- Outer body of a folding blade for a two-blade drone rotor, 1372 mm across, turning counter-clockwise from above.
- Datum: the fold pivot, 32 mm from the rotor's axis.
- It encloses a ready core of glass-filled nylon and must bond to it. The core is up to 3.6 mm thick and about 67 mm wide, and ends 510 mm from the pivot. Its eye, 35 mm across, surrounds the bush, and a tab 5 mm wide brings its gate out behind the eye. It is twisted from 20° at 110 mm to 11° at its end. Pegs at 110, 240 and 420 mm reach the blade's faces.
- Pivot: a 12 mm steel bush, 12 mm long, with a 32 mm washer, 1 mm thick, above and below. The washers must be lightly squeezed.
- Each rotor lifts 117 N in hover, 207 N at most, at up to 2,500 rpm.
- Must not flutter. Sun, grit and chemicals.
- 160,000 a year.

Flutter and the blade's own pull set the shape. The chord is widest, 89 mm (84 mm seen from above), at 165 mm from the pivot. There the blade is 8.8 mm thick, about a tenth of the chord. Pitch falls from 20° to 9.5° at the tip, because the outer blade moves faster.

Moulded in one go, a 10 mm section would cool slowly and risk voids. Over the core, each side is only about 3.3 mm thick. The same PA6-GF30 as the core shrinks alike and bonds to it.

Skin and core together weigh about 0.29 kg, centred 280 mm from the rotor's axis. At 2,500 rpm they pull 0.29 x 0.28 x 262² = 5.6 kN. Where the shank leaves the eye, about 240 mm² carries that at 23 MPa.

Lift bends the shank too. At most 104 N a blade, against the 5.6 kN pull, tilts the blade up by 0.0186 rad. With 6,000 MPa for moist nylon and 1,300 mm⁴, that leaves 0.0186 x √(6,000 x 1,300 x 5,600) = 3,900 N·mm at the eye. Over 270 mm³ this adds 14 MPa, so the shank sees about 37 MPa, a third of what moist PA6-GF30 breaks at.

The eye is 10.2 mm thick. With two 1 mm washers that makes 12.2 mm on a 12 mm bush, so the tightened bolt squeezes the washers by 0.2 mm. A flat heel behind the eye leaves a place for the gate, away from the working faces.

The part in CadQuery (millimetres):

```python
"""Blade CCW."""

from math import acos, cos, pi, radians, sin, tan
import cadquery as cq

EY = cq.Vector(0, 1, 0)
EZ = cq.Vector(0, 0, 1)
SIDES = (1, -1)
ROTOR_D = 1372
BLADE_PIVOT = 32
BLADE_ROOT = 10.2
BLADE_ROWS = [  # from the pivot: station, leading and trailing edge as seen from above, upright thickness, pitch angle
    (9, 15, -15, 9.4, 0), (30, 20, -20, 9.8, 2), (65, 24, -27, 10, 11), (110, 31, -42, 10, 20), (165, 34, -50, 9.4, 20),
    (240, 33, -48, 8.6, 17), (330, 28, -41, 7.5, 14.5), (420, 23, -34, 6.3, 12.5), (510, 18, -27, 5, 11),
    (585, 12, -22, 3.8, 10), (630, 5, -20, 2.8, 9.5), (ROTOR_D / 2 - BLADE_PIVOT, -5, -19, 1.8, 9.5)]
BLADE_SHANK, CORE_ROWS, CORE_SHARE, CORE_PIPS = 100, BLADE_ROWS[:-3], 0.35, (110, 240, 420)
CORE_CHORD = [(0.06, 0.2), (0.3, CORE_SHARE), (0.55, 0.3), (0.8, 0.2)]  # along the chord, and the core's thickness there, as shares of the blade's
BLADE_HEEL, BLADE_GATE_Y, CORE_TAB = -19, 3, 5  # the flat behind the eye where both shots are gated, side by side


def lean(angle):
    return tan(radians(angle))


def turned(profile):
    """Revolves a profile of (radius, z)."""
    return cq.Workplane("XZ").polyline(profile).close().revolve(360, (0, 0, 0), (0, 1, 0))


def trim(body, point, normal):
    """Cuts off all that lies beyond a plane."""
    beyond = cq.Workplane(cq.Plane(point, (0, 1, 0), normal)).rect(100, 100).extrude(50)
    return body.cut(beyond)


def fullness(t):
    """The blade's thickness along its chord, as a share; t runs from 0 at the leading edge to pi."""
    return sin(t) * (0.92 + 0.42 * cos(t))


def camber(x):
    """The share of the thickness that lies over the chord."""
    return 0.7 if x > BLADE_SHANK else 0.5


def aerofoil(x, lead, trail, thick, pitch):
    """A section with both edges rounded."""
    def skin(share):
        points = []
        for k in range(11):
            t = pi * k / 10
            y = lead + (trail - lead) * (1 - cos(t)) / 2
            points.append(cq.Vector(x, y, y * lean(pitch) + share * thick * fullness(t)))
        tangents = [EZ * (share * thick * rate) for rate in (0.42, -0.16)]
        return cq.Edge.makeSpline(points, tangents=tangents, parameters=list(range(11)), scale=False)
    return cq.Wire.assembleEdges([skin(camber(x)), skin(camber(x) - 1)])


def whole_blade():
    """Solid, and mostly a ninth to a tenth of its chord thick against flutter: even at the shank, which leaves the eye at the eye's thickness,
    with a nearly flat underside further out. Blades are weighed and paired within 0.2 g."""
    half = BLADE_ROOT / 2
    blade = turned([(6.1, 0), (6.15, -half), (16, -half), (20, -2), (20.1, 0), (20, 2), (16, half), (6.15, half)])
    blade = blade.edges(cq.selectors.RadiusNthSelector(-2)).fillet(2)
    for s in SIDES:
        blade = trim(blade, (BLADE_HEEL, 0, 0), (-1, 0, s * lean(1)))
    return blade.union(cq.Workplane(obj=cq.Solid.makeLoft([aerofoil(*row) for row in BLADE_ROWS])))


def blade_middle(row, along):
    """The point midway between the blade's faces, at a share of the chord."""
    x, lead, trail, thick, pitch = row
    y = lead + (trail - lead) * along
    return cq.Vector(x, y, y * lean(pitch) + (camber(x) - 0.5) * thick * fullness(acos(1 - 2 * along)))


def core_edges(row):
    """The crests of the core's leading and trailing edge. Both edges are blunt, 1 thick at least."""
    return blade_middle(row, CORE_CHORD[0][0]) + EY * 0.2, blade_middle(row, CORE_CHORD[-1][0]) - EY * 0.2


def core_section(row):
    (nose, tail), thick = core_edges(row), row[3]
    over, under = [[blade_middle(row, along) + EZ * (s * share * thick / 2) for along, share in CORE_CHORD] for s in SIDES]
    return cq.Wire.makePolygon([nose, *over, tail, *reversed(under)], close=True)


def first_shot():
    """The blade's core. Its eye and three pairs of pips hold it in the second mould, and a tab brings its gate out to the heel."""
    half = CORE_SHARE * BLADE_ROOT / 2
    core = turned([(0, -half), (17.4, -half), (17.5, 0), (17.4, half), (0, half)])
    core = trim(core, (BLADE_HEEL + 3, 0, 0), (-1, 0, 0))  # room for the second shot to spread
    x0, x1 = BLADE_HEEL - 1, -12
    tab = (
        cq.Workplane("XY", origin=((x0 + x1) / 2, BLADE_GATE_Y, 0))
        .rect(x1 - x0, CORE_TAB)
        .extrude(half, taper=2)
    )
    core = core.union(tab).union(tab.mirror("XY"))
    core = core.union(cq.Workplane(obj=cq.Solid.makeLoft([core_section(row) for row in CORE_ROWS], True)))
    pip = turned([(0, -7), (1.1, -7), (1.25, 0), (1.1, 7), (0, 7)])
    for row in CORE_ROWS:
        if row[0] in CORE_PIPS:
            core = core.union(pip.translate(blade_middle(row, 0.4)))
    return core


def make_blade_ccw():
    return whole_blade().cut(first_shot())


result = make_blade_ccw()
```
